Design the piece that holds an HC-SR04 ultrasonic ranger upright on a small foot, for 2,000 classroom robots a year.
- Ranger: two round metal cans, 16 mm across, thin-walled, 26 mm apart. Pupils push it in and pull it out by hand, and it must stay put without screws.
- The cans' centres must be at least 30 mm above the foot, so that the plugged-in wires clear it.
- Foot: 3 mm thick, with two slots 4.4 × 3.4 mm centred 7 mm to either side of the middle. An M3 screw comes up through the middle and ends 10 mm above the foot's top. A plain M3 nut, 5.5 across flats and 2.4 high, has to be held from turning.
- The screw is finger-tight, about 50 N.
- Bumps: 1 N in any direction at the cans.
- Indoor use, wiped with a damp cloth.

The screw rises in the plane of the piece, so a flat plate with a T-shaped slot can trap the nut: 3 mm acrylic, laser-cut. The slot is 3.2 mm wide and 11 deep for the screw, with a 5.7 × 2.9 pocket starting 4.5 mm up. At 50 N the nut puts about 9 MPa on the pocket's ledges, so they end in round reliefs.

Two tabs, 4 mm wide and 2.6 long, drop into the foot without reaching through it. A 1 N bump at the cans, 37 mm up, makes 37 N mm. The clamp resists 50 × 1.5 = 75 N mm before the joint rocks, so a harder shove will move it. That is with the foot fixed: standing loose, the light holder topples first.

The stem is 20 mm wide, under a 61 × 26 head. The eyes are 16.5 mm with two small nubs in each, 15.8 apart, which pinch the thin cans by 0.2 mm. A notch joins the eyes, and there is a 3 mm hole at each end of the head.

CAD program (FreeCAD, mm):

```python
"""Sensor upright. The origin is the middle of the edge that stands on the foot."""

import FreeCAD as App
import Part
from FreeCAD import Vector
import math

SHEET = 3
M3_CLOSE = 3.2  # where a bare head or nut bears on acrylic
WINDOW_R = 0.5  # acrylic cracks from sharp inside corners
HOLDER_SHEET = SHEET
HEAD_L, HEAD_H, HEAD_R, HOLDER_H, STEM_W = 61, 26, 12, 50, 20
EYE_D, EYE_PITCH, EYE_NOTCH = 16.5, 26, (12.5, 18.5)
NUB_GAP, NUB_R = 15.8, 2  # two nubs in each eye pinch the transducer's thin can
EAR_HOLE, EAR_PITCH = 3, 52.5
SCREW_SLOT_L, NUT_SLOT, NUT_Z = 11, (5.7, 2.9), 4.5
TENON_W, TENON_PITCH, TENON_PLAY = 4, 14, 0.4  # two tabs in the foot


def rounded_plate(length, height, radius, y):
    plate = Part.makeBox(length, height, HOLDER_SHEET, Vector(-length / 2, y - height / 2, 0))
    corners = [e for e in plate.Edges if abs(e.CenterOfMass.z - HOLDER_SHEET / 2) < 1e-6]
    return plate.makeFillet(radius, corners)


eyes = HOLDER_H - HEAD_H / 2

stem = Part.makeBox(STEM_W, eyes, HOLDER_SHEET, Vector(-STEM_W / 2, 0, 0))
tenon_l = HOLDER_SHEET - TENON_PLAY
tenons = [
    Part.makeBox(TENON_W, tenon_l, HOLDER_SHEET, Vector(x - TENON_W / 2, -tenon_l, 0))
    for x in (-TENON_PITCH / 2, TENON_PITCH / 2)
]
head = rounded_plate(HEAD_L, HEAD_H, HEAD_R, eyes)
upright = stem.multiFuse(tenons + [head]).removeSplitter()
neck = [
    e for e in upright.Edges
    if abs(abs(e.CenterOfMass.x) - STEM_W / 2) < 1e-4
    and abs(e.CenterOfMass.y - (HOLDER_H - HEAD_H)) < 1e-4
]
upright = upright.makeFillet(WINDOW_R, neck)

notch = rounded_plate(*EYE_NOTCH, WINDOW_R, eyes)
nub_y = NUB_GAP / 2 + NUB_R
nubs = [
    Part.makeCylinder(NUB_R, HOLDER_SHEET, Vector(-EYE_PITCH / 2, y, 0))
    for y in (eyes - nub_y, eyes + nub_y)
]
eye = Part.makeCylinder(EYE_D / 2, HOLDER_SHEET, Vector(-EYE_PITCH / 2, eyes, 0)).cut(nubs)
other_eye = eye.rotated(Vector(0, eyes, 0), Vector(0, 0, 1), 180)
ears = [
    Part.makeCylinder(EAR_HOLE / 2, HOLDER_SHEET, Vector(x, eyes, 0))
    for x in (-EAR_PITCH / 2, EAR_PITCH / 2)
]
screw_slot = rounded_plate(M3_CLOSE, 2 * SCREW_SLOT_L, WINDOW_R, 0)

# takes an ISO 4032 M3 nut; the ledges under it end in round reliefs
r = WINDOW_R
x = NUT_SLOT[0] / 2
top = NUT_Z + NUT_SLOT[1]
k = r * math.sqrt(0.5)
p1, p2 = Vector(-x, NUT_Z, 0), Vector(x, NUT_Z, 0)
p3, p4 = Vector(x, NUT_Z + 2 * r, 0), Vector(x, top - r, 0)
p5, p6 = Vector(x - r, top, 0), Vector(-x + r, top, 0)
p7, p8 = Vector(-x, top - r, 0), Vector(-x, NUT_Z + 2 * r, 0)
nut_outline = Part.Wire([
    Part.LineSegment(p1, p2).toShape(),
    Part.Arc(p2, Vector(x + r, NUT_Z + r, 0), p3).toShape(),
    Part.LineSegment(p3, p4).toShape(),
    Part.Arc(p4, Vector(x - r + k, top - r + k, 0), p5).toShape(),
    Part.LineSegment(p5, p6).toShape(),
    Part.Arc(p6, Vector(-x + r - k, top - r + k, 0), p7).toShape(),
    Part.LineSegment(p7, p8).toShape(),
    Part.Arc(p8, Vector(-x - r, NUT_Z + r, 0), p1).toShape(),
])
nut_slot = Part.Face(nut_outline).extrude(Vector(0, 0, HOLDER_SHEET))

for tool in [eye, other_eye, notch, *ears, screw_slot, nut_slot]:
    upright = upright.cut(tool)

result = upright.removeSplitter()
Part.show(result)
```
